In a robot's wrist, rotation passes from one hollow shaft to another, 360 mm away, through an idler of module 4 with 45 teeth halfway between them; this gear sits on each of the two shafts and must keep the speed unchanged. The shaft is 60.02 mm in diameter with a 12 mm wide key standing 3 mm proud, and a collar on it sets the gear's rear face; screw heads end 4 mm behind that face, a second gear train begins 34 mm in front of it, and the greased housing leaves a radius of 99 mm. Torque peaks at 230 N m in both directions, and 40 gears a year are needed.

Equal speed at 180 mm from the idler means 45 teeth of module 4 again. The tips then reach a radius of 94 mm, 5 mm inside the housing.

The space between collar and second train is 34 mm. A face of 30 mm leaves 4 mm to the next gears and no room for a hub, so the gear is a flat disc. At 230 N m the teeth carry 230 / 0.09 = 2.6 kN, and the root sees about 2,600 / (30 × 4 × 0.4) = 54 MPa.

It is hobbed in hardened and tempered 42CrMo4 and nitrided afterwards, which keeps the teeth as cut. The bore of 59.96 mm is shrunk on with 0.06 mm of interference. A keyway through the full width takes the torque if the fit should slip.

CAD program (CadQuery, mm):

```python
"""Outer wrist gear."""

from math import acos, cos, degrees, pi, radians, sin, tan
import cadquery as cq

PRESS = 0.02
SHRINK = 0.06
WRIST_MODULE = 4
WRIST_TEETH = 45
BACKLASH = 0.2
SPUR_W = 30
TUBE_D = 60
KEY_WIDTH, KEY_HEIGHT, KEY_DEPTH = 12, 8, 5  # DIN 6885 A; the thin-walled tubes take smaller keys than solid shafts would
LEAD = 0.8


def polar(r, angle):
    return r * cos(radians(angle)), r * sin(radians(angle))


def tooth_gaps(module, teeth, width):
    """The gaps of 20 degree involute teeth. A tooth points along +X."""
    pitch_r = module * teeth / 2
    base, root, tip = pitch_r * cos(radians(20)), pitch_r - 1.25 * module, pitch_r + 1.1 * module
    middle = (root + tip) / 2

    def involute(r):
        return tan(acos(base / r)) - acos(base / r)

    def half_gap(r):
        return degrees((pi * module / 2 + BACKLASH) / (2 * pitch_r) + involute(r) - involute(pitch_r))

    gap = (
        cq.Workplane("XY")
        .moveTo(*polar(root, half_gap(root)))
        .threePointArc(polar(middle, half_gap(middle)), polar(tip, half_gap(tip)))
        .lineTo(tip + module, 0)
        .lineTo(*polar(tip, -half_gap(tip)))
        .threePointArc(polar(middle, -half_gap(middle)), polar(root, -half_gap(root)))
        .close()
        .extrude(width)
        .val()
    )
    return cq.Workplane("XY").polarArray(0, 180 / teeth, 360, teeth).eachpoint(lambda loc: gap.moved(loc))


TIGHT = PRESS - SHRINK
bore = TUBE_D + TIGHT
keyway_top = TUBE_D / 2 - KEY_DEPTH + KEY_HEIGHT + 0.3

blank = (
    cq.Workplane("XY")
    .circle(WRIST_MODULE * (WRIST_TEETH + 2) / 2)
    .circle(bore / 2)
    .extrude(SPUR_W)
    .edges("%CIRCLE")
    .chamfer(LEAD)
)
keyway = cq.Workplane("XY").box(keyway_top, KEY_WIDTH, SPUR_W, centered=(False, True, False))

result = blank.cut(keyway).cut(tooth_gaps(WRIST_MODULE, WRIST_TEETH, SPUR_W))
```
